This rod keeps a robot's wrist level. It runs beside the forearm, and its pivots must be 1,300 mm apart, the same as the forearm's.

Datum is a machined face on the wrist, and the sizes count away from it, to the left.
- Wrist end: a stud stands on the face. It carries a matched pair of tapered bearings, 62 mm outside, between 13 and 51 mm. A 45 × 55 × 7 mm seal sits before them. The cap meets your rod at 64 mm and has three M4 screws on a 75 mm circle.
- Elbow end: the rod itself carries a stud, which needs a face at 58 mm, a 45 mm bore 20 mm deep and an M12 thread behind it. The load acts 32 mm beyond that face.

The force is up to about 8 kN, push or pull. Dusty hall, 400 a year.

A long bar with a different boss at each end is a natural flat sand casting. Ductile iron takes the reversing load.

The shank is 36 × 26 mm, with its middle 25 mm from the datum. It would buckle at about 47 kN, six times the load.

Bending matters more, because the load enters 65 mm beside the shank at the elbow end. The weakest place is a 6.6 mm fixture hole 100 mm from that pivot. If the bearings take none of the couple, it sees about 175 MPa there. That is under the yield of some 250, but the load reverses, and at a hole such iron endures only about 120. So the bearings must take at least a third of the couple. They should take far more: with 520 N m at this end and 56 at the other, a free rod's end would tilt by 1,300 × (2 × 520,000 + 56,000) / (6 × 169,000 × 47,800) = 0.029, or 1.7°, and a matched pair of tapered bearings holds it much straighter. This still needs a fatigue test, with the rod on its own bearings.

The stud's bore and the bearing's seat both open to the left. They are bored in one set-up, so the 1,300 mm doesn't depend on turning the part over. The bearing seat is 0.03 mm tight. The rod starts 3 mm from the wrist's face, so it can swing freely.

CAD program (FreeCAD, mm):

```python
"""Front rod. x runs from the elbow's pivot to the wrist's. z = 0 is the middle of the shank, 25 mm from the wrist's face,
and +z points toward that face: the brief's left is DOWN, and its size s lies at z = 25 - s."""

import math
import FreeCAD as App
import Part
from FreeCAD import Vector

UP = Vector(0, 0, 1)
PITCH = {4: 0.7, 12: 1.75}
DRAFT, STOCK, LEAD_IN = 1.5, 3, 1  # degrees; machining stock; chamfer of seats


def polar(length, angle, start=(0, 0)):
    return start[0] + length * math.cos(math.radians(angle)), start[1] + length * math.sin(math.radians(angle))


def circle_of(d, count, first=0, centre=(0, 0)):
    return [polar(d / 2, first + 360 * k / count, centre) for k in range(count)]


FOREARM = 1300
N7 = 0.03
BEARING_OUTER, BEARING_WIDTH, BEARING_CUP = 62, 18, 14  # cup: width of a tapered bearing's outer ring
CAGE_ROOM = 4
SEAL_D, SEAL_OUTER = 45, 55
EYE_GAP, EYE_LIP, EYE_FACE, STUD_HOLE = 3, 13, 64, 20  # from the face that carries the stud
EYE_WIDTH = EYE_FACE - EYE_GAP
ROD_CAP_BOLTS = circle_of(75, 3, 0, (FOREARM, 0))
PLATE_IN = 201
FRONT_STUD_Z = 140

ROD_EYE = 92
ROD_SHANK = (36, 26)
ROD_STUD_Z = 25
ROD_FACE = ROD_STUD_Z - EYE_FACE
FRONT_ROD_FACE = FRONT_STUD_Z + ROD_STUD_Z - PLATE_IN + EYE_GAP


def outline(corners):
    """The face inside a polygon whose corners are rounded."""
    ends = []
    for k, (p, radius) in enumerate(corners):
        if not radius:
            ends.append((p,))
            continue
        a = (corners[k - 1][0] - p).normalize()
        b = (corners[(k + 1) % len(corners)][0] - p).normalize()
        half = a.getAngle(b) / 2
        reach = radius / math.tan(half)
        middle = (a + b).normalize() * (radius / math.sin(half) - radius)
        ends.append((p + a * reach, p + middle, p + b * reach))
    edges = []
    for k, end in enumerate(ends):
        if len(end) > 1:
            edges.append(Part.Arc(*end).toShape())
        edges.append(Part.LineSegment(end[-1], ends[(k + 1) % len(ends)][0]).toShape())
    return Part.Face(Part.Wire(edges))


def boss(d, z0, z1, x=0, edge=4, parting=0):
    """A round cast boss or pocket, d across at its parting."""
    radii = {z0: edge, z1: edge, parting: 0}
    rim = [(Vector(0, d / 2 - abs(z - parting) * math.tan(math.radians(DRAFT)), z), radii[z]) for z in sorted(radii)]
    profile = outline([(Vector(0, 0, z0), 0), *rim, (Vector(0, 0, z1), 0)])
    return profile.revolve(Vector(0, 0, 0), UP, 360).translated(Vector(x, 0, 0))


def seat(x, z, d, depth=0, fit=False):
    """A face, counterbore or bearing seat that opens downward at z; those that fit get a lead-in."""
    tool = Part.makeCylinder(d / 2, depth + STOCK + 3, Vector(x, 0, z - STOCK - 3))
    if fit:
        tool = tool.fuse(Part.makeCone(d / 2 + 2 * LEAD_IN, d / 2, 2 * LEAD_IN, Vector(x, 0, z - LEAD_IN)))
    return tool


def tapped(x, y, z, d, depth):
    """A blind tapped hole that opens downward at z."""
    drill = round(d - PITCH[d], 2)
    drilled = depth + 3 * PITCH[d]
    points = [(0, -0.5), (d / 2, -0.5), (d / 2, depth), (drill / 2, depth), (drill / 2, drilled), (0, drilled + 0.3 * drill)]
    wire = Part.makePolygon([Vector(r, 0, h) for r, h in points + points[:1]])
    return Part.Face(wire).revolve(Vector(0, 0, 0), UP, 360).translated(Vector(x, y, z))


def rod_shank(length):
    """The cast shank, drafted both ways from its parting, with rounded edges."""
    y, z = ROD_SHANK[0] / 2, ROD_SHANK[1] / 2
    top = y - z * math.tan(math.radians(DRAFT))
    section = outline([
        (Vector(0, -top, -z), 6),
        (Vector(0, top, -z), 6),
        (Vector(0, y, 0), 0),
        (Vector(0, top, z), 6),
        (Vector(0, -top, z), 6),
        (Vector(0, -y, 0), 0),
    ])
    return section.extrude(Vector(length, 0, 0))


def front_rod_skin():
    link = rod_shank(FOREARM)
    link = link.fuse(boss(ROD_EYE, FRONT_ROD_FACE - STOCK, 24))
    link = link.fuse(boss(ROD_EYE, ROD_FACE - STOCK, ROD_FACE + EYE_WIDTH, FOREARM, 3))
    link = link.removeSplitter()
    return link.cut(boss(62, ROD_FACE + EYE_WIDTH - 3, 25, FOREARM, 1, 25))


def make_front_rod():
    bearing_depth = EYE_FACE - EYE_LIP
    tools = [
        # Face and bore for a pivot stud
        seat(0, FRONT_ROD_FACE, ROD_EYE + 6),
        seat(0, FRONT_ROD_FACE, SEAL_D, STUD_HOLE, True),
        # Face, bearing seat, room for the cage and seal seat of the eye
        seat(FOREARM, ROD_FACE, ROD_EYE + 6),
        seat(FOREARM, ROD_FACE, BEARING_OUTER - N7, bearing_depth - BEARING_WIDTH + BEARING_CUP, True),
        seat(FOREARM, ROD_FACE, BEARING_OUTER - CAGE_ROOM, bearing_depth),
        seat(FOREARM, ROD_FACE, SEAL_OUTER, EYE_WIDTH - 2.5),
    ]
    # Fixture holes
    for x in (100, FOREARM - 100):
        tools.append(Part.makeCylinder(6.6 / 2, ROD_SHANK[1] + 1, Vector(x, 0, -ROD_SHANK[1] / 2 - 0.5)))
    # Stud thread and cap bolts
    tools.append(tapped(0, 0, FRONT_ROD_FACE + STUD_HOLE, 12, 27))
    tools += [tapped(x, y, ROD_FACE, 4, 10) for x, y in ROD_CAP_BOLTS]

    link = front_rod_skin()
    for tool in tools:
        link = link.cut(tool)
    return link.removeSplitter()


result = make_front_rod()
Part.show(result)
```
